A furnace has a removable top cap: a flat plate, 350.6 mm across and 1.5 mm thick, with a rim that reaches down over the jacket. You are designing the rim.

Measure heights down from the plate's top face, and angles from the side housing, anticlockwise seen from above. The jacket is 350 mm outside, and its top edge touches the plate's underside. An air tube of 5 mm diameter leaves through jacket and rim at 6.9°, 12 mm down, and a thermocouple of 1.5 mm at 2.9°, also 12 mm down. They cross the wall aslant, by 15° and 11°. Both are already in place when the cap goes on, and must stay there when it comes off.

The furnace is lifted by handles on the plate, with up to 400 N, and all of that passes through the rim to the jacket. 180 a year.

The cap has to drop over a tube and a thermocouple that are already there, so closed holes are out. Two slots open at the lower edge instead. They are 7 mm and 3 mm wide, which leaves 0.4 mm or more a side after allowing for the slant.

The band is 1.5 mm 304 stainless steel, 20 mm high and 353.6 mm outside. That fits round the plate for welding, leaves 0.3 mm a side over the jacket, and overlaps it by 18.5 mm.

Four 4.5 mm holes at 45°, 135°, 225° and 315°, half way up, take tapping screws into the jacket. At 400 N each screw carries 100 N, or 100/(4.2 × 1.5) = 16 MPa on the sheet.

Holes and slots are cut in the flat strip, which is then rolled and welded. Polishing waits until the band is joined to its plate.

CAD program (CadQuery, mm):

```python
"""Top band. z = 0 is its lower edge, 20 below the plate's top face, and x points to the side housing.
BASE_Z, TOP_Z and AIR_Z are heights above the ground."""

from math import asin, cos, degrees, radians, sin
import cadquery as cq

SHEET = 1.5
PLATE = 4
CLEAR = {3: 3.4, 4: 4.5, 6: 6.6}  # clearance holes by thread
JACKET_D, SHELL_H, BAND_H = 350, 300, 20
CAP_D = JACKET_D + 0.6
BAND_D = CAP_D + 2 * SHEET
CAP_SCREWS = (45, 135, 225, 315)
LEG_H = 78
BASE_Z = LEG_H + PLATE
TOP_Z = BASE_Z + SHELL_H
AIR_TURN, AIR_Y, AIR_Z, LEAD_Y = -8, 45, 370, 33  # the air tube's direction, its distance from the parallel line through the furnace's middle, and its height; LEAD_Y is the thermocouple's distance from that line
RIM_SLOTS = [(AIR_Y, 7), (LEAD_Y, 3)]  # place and width; open slots, so that the cap lifts off past air tube and thermocouple


def radial(angle, radius, z):
    """A place on a round wall, its z pointing outward."""
    x, y = cos(radians(angle)), sin(radians(angle))
    return cq.Workplane(cq.Plane(origin=(radius * x, radius * y, z), xDir=(0, 0, -1), normal=(x, y, 0)))


def rim_angle(y):
    """Where a line parallel to the air tube, at y from the furnace's middle, crosses the rim."""
    return AIR_TURN + degrees(asin(2 * y / CAP_D))


BAND_HOLES = [(a, BAND_H / 2, CLEAR[4]) for a in CAP_SCREWS]
BAND_SLOTS = [(rim_angle(y), 0, 2 * (AIR_Z - TOP_Z + BAND_H), width) for y, width in RIM_SLOTS]
d = BAND_D
height = BAND_H
holes = BAND_HOLES
slots = BAND_SLOTS

part = cq.Workplane("XY").circle(d / 2).circle(d / 2 - SHEET).extrude(height)
for angle, z, hole in holes:
    part = part.cut(radial(angle, d / 2, z).circle(hole / 2).extrude(2 * SHEET, both=True))
for angle, z, length, width in slots:
    part = part.cut(radial(angle, d / 2, z).slot2D(length + width, width).extrude(2 * SHEET, both=True))

result = part
```
